- Holds a servo's lead where it leaves the case, so that tugs and bending don't reach the solder joints.
- Lead: a flat ribbon of three 1.3 mm cores, 3.9 × 1.3 mm, threaded through before it is soldered.
- Case wall: 1.4 mm thick, with a notch 6.4 mm wide that is open at the top. Datum: the notch's floor. The ribbon's middle lies 1.35 mm above it.
- When the case closes, a tongue 6.2 mm wide comes down to 2.7 mm above the floor.
- A circuit board's edge lies 1.27 mm inside the wall's inner face.
- Outside, at most 4 mm may stand out, since the servo is tilted into a tight frame with this end first.
- Oil mist, dust, -10 to 60 °C.
- 200,000 a year.

The tongue that closes the notch can also do the clamping, if the relief is soft and slightly too tall. Its neck is 3.0 mm high in a space of 2.7 mm, so closing the case squeezes it by 0.3 mm onto the ribbon. The slot, 3.8 × 1.2 mm, is already 0.1 mm tight each way. I leave out glue and knots; the grip on the ribbon is to be tested.

Chloroprene rubber stands oil and cold and gives way when the servo is tilted into its frame. It is pressed in a mould, with a flat core for the ribbon's way.

Two flanges, 0.9 mm thick, hold it against pulls in both directions. They stand out only sideways, 0.9 mm past the neck, so the piece slides down over the wall from above. The groove between them is 1.6 mm wide for the 1.4 mm wall. Outside, a slim tapered tail, 2.0 mm long, spreads the bend; with the flange it stands out about 3 mm.

CAD program (build123d, mm):

```python
"""Strain relief. Z runs outward through the case's wall, and Y is upright. The origin lies in the ribbon's middle, 1.35 above the notch's floor and 0.1 inside the wall's inner face.
Its flanges stand out sideways only, and slide down both faces of the case's wall."""

from build123d import *

FLOOR_T = 1.0
LIP_W = 0.5
SKIRT = 0.8
SEAM_GAP = 0.1
COVER_WALL = SKIRT + SEAM_GAP + LIP_W
DECK_Z = 23.2
DECK_T = 1.2
DECK_UNDER = DECK_Z - DECK_T
MOTOR_L = 18.0
BOARD_T = 1.0
BOARD_Z = DECK_UNDER - MOTOR_L - BOARD_T
WIRE_D = 1.3
WIRE_Z = BOARD_Z - WIRE_D / 2  # it leaves low, from the solder side, so that the servo tilts into a frame opening of 41 x 20.5
NECK_W, NECK_H, RELIEF_FLANGE, RELIEF_TAIL = 6.4, 2 * (WIRE_Z - FLOOR_T), 0.9, 2.0
RELIEF_SLOT, NECK_SQUEEZE = (3 * WIRE_D - 0.1, WIRE_D - 0.1), 0.3  # the slot is tight on the ribbon, and the case squeezes the neck onto it
ON_BASE = (Align.CENTER, Align.CENTER, Align.MIN)


def level(z):
    return Plane.XY.offset(z)


groove = COVER_WALL + 2 * SEAM_GAP
flange = NECK_W + 2 * RELIEF_FLANGE, NECK_H
with BuildPart() as relief:
    Box(NECK_W, NECK_H + NECK_SQUEEZE, groove, align=ON_BASE)
    with BuildSketch(level(-RELIEF_FLANGE), level(groove)):
        RectangleRounded(*flange, 0.8)
    extrude(amount=RELIEF_FLANGE)
    with BuildSketch(level(groove + RELIEF_FLANGE)):
        RectangleRounded(NECK_W - 0.4, NECK_H - 0.1, 1.0)
    extrude(amount=RELIEF_TAIL, taper=3)
    with BuildSketch():
        SlotOverall(*RELIEF_SLOT)
    extrude(amount=10, both=True, mode=Mode.SUBTRACT)

result = relief.part
```
